- An operator turns this part by hand to correct the crimp height of a press, 1 mm each way, in steps of 0.05 mm.
- Datum: the stem's axis and the top face of the punch holder.
- The vertical stem carries a male M18 × 1 thread from 1.5 to 14 mm above that face at the middle setting.
- The part rests on the holder's top, which is 30 mm front to back with a 17 mm hole mouth. A 1.4 mm wide index notch is cut in its front edge.
- The crimp pushes the holder up against the part with 30 kN, once a cycle.
- The setting must not creep under shock, and locking must not hurt the stem's thread.
- Free height above the holder: 16 mm at the middle setting; there the stem thickens to 20 mm.
- Oily workshop air. 150 are needed a year.

With a 1 mm pitch, one turn moves the punches 1 mm, so 20 ticks give 0.05 mm each. On a 30 mm rim they lie 4.7 mm apart, easy to read against the holder's notch. The rim also matches the holder's depth.

All of the crimp force passes through the thread. The dial is 12 mm high; at the worst setting 9.5 mm of thread engage, and the dial's thread is 7/8 of a pitch thick at its root, so the shear is 30,000 / (π × 18 × 9.5 × 7/8) = 64 MPa. The lower face, between 18 and 30 mm diameter, carries about 68 MPa. C45 takes both without hardening.

It is turned and tapped from bar, then blackened. The ticks are notches 4 mm high and 0.5 deep, cut into the lower edge next to the index. A radial hole, 4 mm below the top, takes an M4 set screw with a brass tip, which locks the dial without marking the stem.

The model, in build123d:

```python
"""Height dial. The crimp's force goes through it, from the stem's fine thread into the punch holder.

The stem's axis is the z axis; the holder's top face lies at z = 129, and the front looks toward -y.
"""

import math
from build123d import *

FRONT = (0, -1, 0)
DOWN = (0, 0, -1)
ADD = Mode.ADD
CUT = Mode.SUBTRACT


def polar(radius, degrees):
    return radius * math.cos(math.radians(degrees)), radius * math.sin(math.radians(degrees))


HOLDER_Z = (50, 129)
DIAL_D = 30
DIAL_H = 12
DIAL_THREAD = 18
DIAL_TICKS, TICK_D, TICK_L, TICK_DEPTH = 20, 1.5, 4, 0.5  # 0.05 a tick


def at(way, level, spots):
    """Places on the face at level that looks along way; spots are in the two other axes."""
    k = [abs(v) for v in way].index(1)
    return [Plane(origin=(*spot[:k], level, *spot[k:]), z_dir=way).location for spot in spots]


def outline(corners):
    """A closed sketch through corners (u, v) or (u, v, fillet radius)."""
    with BuildSketch(mode=Mode.PRIVATE) as sketch:
        with BuildLine():
            Polyline([corner[:2] for corner in corners], close=True)
        make_face()
        for u, v, *radius in corners:
            if radius:
                fillet(sketch.vertices().sort_by_distance((u, v, 0))[0], radius[0])
    return sketch.sketch


def rectangle(us, vs, *radius):
    return [(us[0], vs[0], *radius), (us[1], vs[0], *radius), (us[1], vs[1], *radius), (us[0], vs[1], *radius)]


def turned(profile, places=(Location(),), mode=ADD):
    """Revolves (radius, height) corners about the axis of each place."""
    with BuildPart(mode=Mode.PRIVATE) as shape:
        revolve(Plane.XZ * outline(profile), Axis.Z)
    with Locations(*places):
        add(shape.part, mode=mode)


def rounds(places, d, length, mode=ADD):
    """Cylinders that stand on the places, or hang under them if length is negative."""
    with Locations(*places):
        Cylinder(d / 2, abs(length), align=(Align.CENTER, Align.CENTER, Align.MIN if length > 0 else Align.MAX), mode=mode)


def ring(bore, outside, heights, places=(Location(),), mode=ADD):
    turned(rectangle((bore / 2, outside / 2), heights), places, mode)


def drilled(places, d, depth):
    rounds(places, d, -depth, CUT)


DIAL_Z = HOLDER_Z[1], HOLDER_Z[1] + DIAL_H
DIAL_SCREW_Z = DIAL_Z[1] - 4
TICKS = [polar((DIAL_D + TICK_D) / 2 - TICK_DEPTH, k * 360 / DIAL_TICKS) for k in range(DIAL_TICKS)]

with BuildPart() as dial:
    ring(DIAL_THREAD, DIAL_D, DIAL_Z)
    drilled(at(DOWN, DIAL_Z[0], TICKS), TICK_D, TICK_L)
    drilled(at(FRONT, -DIAL_D / 2, [(0, DIAL_SCREW_Z)]), 4, DIAL_D / 2)

result = dial.part
```
